In the vertical axis of a soldering head, this piece ties the ball nut to the slide plate, 40 times a year. Taking the screw's axis as datum, the slide plate's face lies 18 mm in front and brings four M4 screws at ±8 mm along the screw and ±18 mm across; a fixed back plate lies 22 mm behind. The nut has a body 24 mm in diameter and 30 mm long, and a flange with four M4 screws at 45° on a 32 mm circle. The nut's own end must meet the rubber buffer, so nothing may stick out beyond it, and guide blocks leave 61 mm of width. The motor can push with 1,080 N at peak.

The push runs 18 mm behind the slide plate, so it shears the joint and tips it. Tipping adds 1,080 × 18 / 16 / 2 = 608 N to each screw of the loaded pair. Four M4 screws at about 4 kN each hold 4 × 4,000 × 0.15 = 2,400 N by friction, over twice the thrust, so no dowels are needed.

A plain block milled from 6061 does the job: 30 mm long like the nut's body, 46 mm wide and 36 mm high. It clears the back plate by 4 mm and has 6 mm of metal over and under the bore.

The 24 mm bore is finished to H7 with a small lead-in, because it centres the nut. The flange threads are 12 mm deep and those for the slide plate 9 mm; 2.7 mm of metal stays between them across the block.

The part in OpenSCAD (millimetres):

```openscad
// Z nut housing.
//
// x runs along the screw from the middle of the nut's body. z = 0 is the back plate's face: the screw's axis lies at z = 22, the slide plate's face at z = 40.

$fn = 96;
eps = 0.01;

M4 = 4;
PITCH = 0.7; // M4
LEAD_IN = 0.5;
Z_SCREW_H = 22;
Z_STACK = 40;
Z_HOUSING = [30, 46];
Z_HOUSING_SCREWS = [8, 18]; // either side of the middle, in x and y
Z_NUT_CIRCLE = 32;
NUT_BORE = 24;

length = Z_HOUSING[0];
width = Z_HOUSING[1];
height = 2 * (Z_STACK - Z_SCREW_H);

// Four holes at 45 degrees on a bolt circle.
module corners(circle) {
    c = circle / sqrt(8);
    for (x = [-c, c], y = [-c, c])
        translate([x, y, 0]) children();
}

// Thread to that depth, drilled three pitches deeper.
module blind_tap(m, pitch, depth) {
    translate([0, 0, -depth])
        cylinder(d = m, h = depth + eps);
    translate([0, 0, -depth - 3 * pitch])
        cylinder(d = m - pitch, h = depth + 3 * pitch);
}

// Reamed or bored H7, with a lead-in.
module seat(d, depth) {
    rotate_extrude()
        polygon([
            [0, eps],
            [d / 2 + LEAD_IN, eps],
            [d / 2 + LEAD_IN, 0],
            [d / 2, -LEAD_IN],
            [d / 2, -depth],
            [0, -depth]
        ]);
}

difference() {
    translate([-length / 2, -width / 2, Z_STACK - height])
        cube([length, width, height]);

    translate([length / 2, 0, Z_SCREW_H])
        rotate([0, 90, 0]) {
            seat(NUT_BORE, length + eps);
            corners(Z_NUT_CIRCLE) blind_tap(M4, PITCH, 12);
        }

    for (x = [-1, 1] * Z_HOUSING_SCREWS[0], y = [-1, 1] * Z_HOUSING_SCREWS[1])
        translate([x, y, Z_STACK])
            blind_tap(M4, PITCH, 9);
}
```
